A gripper hangs from a robot's wrist shaft on two posts. This one also receives the link that keeps the gripper level.

Datum: wrist axis, heights upward.
- Wrist shaft: its 20 mm end enters 7 mm from the inner side and is clamped by an M8 screw from outside, which draws the post's inner face against a 26 mm spacer ring on the shaft. The screw head should not stand far out.
- Levelling link: its 15 mm pivot pin is held in the post at height 120, pointing inward, with up to 0.6 kN. The pin's 20 mm shoulder bears on the inner face, and an M6 screw through a 30 mm cap on the outer face draws it tight.
- Foot: stands on a 46 mm wide plate at height -98, with two M6 screws from below, 24 mm apart. It passes up to 35 N m.
- Forearm and link move 1 mm inside the post's inner face.
- The post travels with the gripper, so it should be light.
- Yearly need: 30.

Everything lies on one vertical line, so a straight bar does the job: 46 mm wide like the plate below, square at the foot and round at the top, 241 mm long. It is milled from 6061-T6 plate for low mass.

The thickness of 20 mm comes from the wrist joint. From the inside there is an 8 mm deep seat for the shaft, 1 mm deeper than the shaft enters, so the M8 screw pulls the inner face tight against the spacer ring. From the outside a 22 mm recess, 7 mm deep, takes most of the head. Five millimetres remain between them for the screw to clamp.

The link's force bends the post hardest at this joint: 0.6 kN x 120 mm = 72 N m on 6.5 cm³, only 11 MPa. At the foot, tipping about one edge loads the far M6 screw with 35 / 0.035 = 1.0 kN. Its thread is 18 mm deep, which suits aluminium.

CAD program (CadQuery, mm):

```python
"""Right wrist post: X points up from the wrist axis, Z inward from the post's outer face."""

import math
import cadquery as cq

G18 = 9.728  # ISO 228 G1/8
PITCH = {3: 0.5, 4: 0.7, 5: 0.8, 6: 1, 8: 1.25, 10: 1.5, 12: 1.75, 16: 2, G18: 0.907}
CORE = {3: 2.5, 4: 3.3, 5: 4.2, 6: 5, 8: 6.8, 10: 8.5, 12: 10.2, 16: 14, G18: 8.8}
CLEAR = {3: 3.4, 4: 4.5, 5: 5.5, 6: 6.6, 8: 9, 10: 11, 12: 13.5}
LEAD = 0.5  # lead-in chamfer of seats and spigots
BEARINGS = {"6002": (15, 32, 9, 20.4), "6004": (20, 42, 12, 27), "6203": (17, 40, 12, 24.4), "3004": (20, 42, 16, 27)}  # ISO 15: bore, outside, width, inner ring
LEVEL = 120
ARM_T = 20
PIN_D = 15
POST_R, POST_LOW, POST_SCREW_Y, POST_SEAT = 23, -98, 12, 8


def tapped(m, depth, origin):
    """A blind thread, drilled three pitches deeper."""
    core = CORE[m]
    drill = depth + math.ceil(3 * PITCH[m])
    return (
        cq.Workplane("XY", origin=origin)
        .polyline([(0, 0), (0, m / 2), (depth, m / 2), (depth, core / 2), (drill, core / 2), (drill + 0.3 * core, 0)])
        .close()
        .revolve(360, (0, 0), (1, 0))
    )


top = LEVEL

post = (
    cq.Workplane("XY")
    .moveTo(POST_LOW, -POST_R)
    .lineTo(top, -POST_R)
    .threePointArc((top + POST_R, 0), (top, POST_R))
    .lineTo(POST_LOW, POST_R)
    .close()
    .extrude(ARM_T)
)
post = (
    post.faces(">Z").workplane(origin=(0, 0, ARM_T))
    .cboreHole(CLEAR[8], BEARINGS["6004"][0], POST_SEAT)
    .faces(">Z").workplane(origin=(top, 0, ARM_T))
    .hole(PIN_D)
    .faces(">Z").edges("%CIRCLE")
    .filter(lambda e: e.radius() < POST_R - 1)
    .chamfer(LEAD)
)
post = post.faces("<Z").workplane(origin=(0, 0, 0)).hole(22, 7)
for y in (-POST_SCREW_Y, POST_SCREW_Y):
    post = post.cut(tapped(6, 18, (POST_LOW, y, ARM_T / 2)))

result = post
```
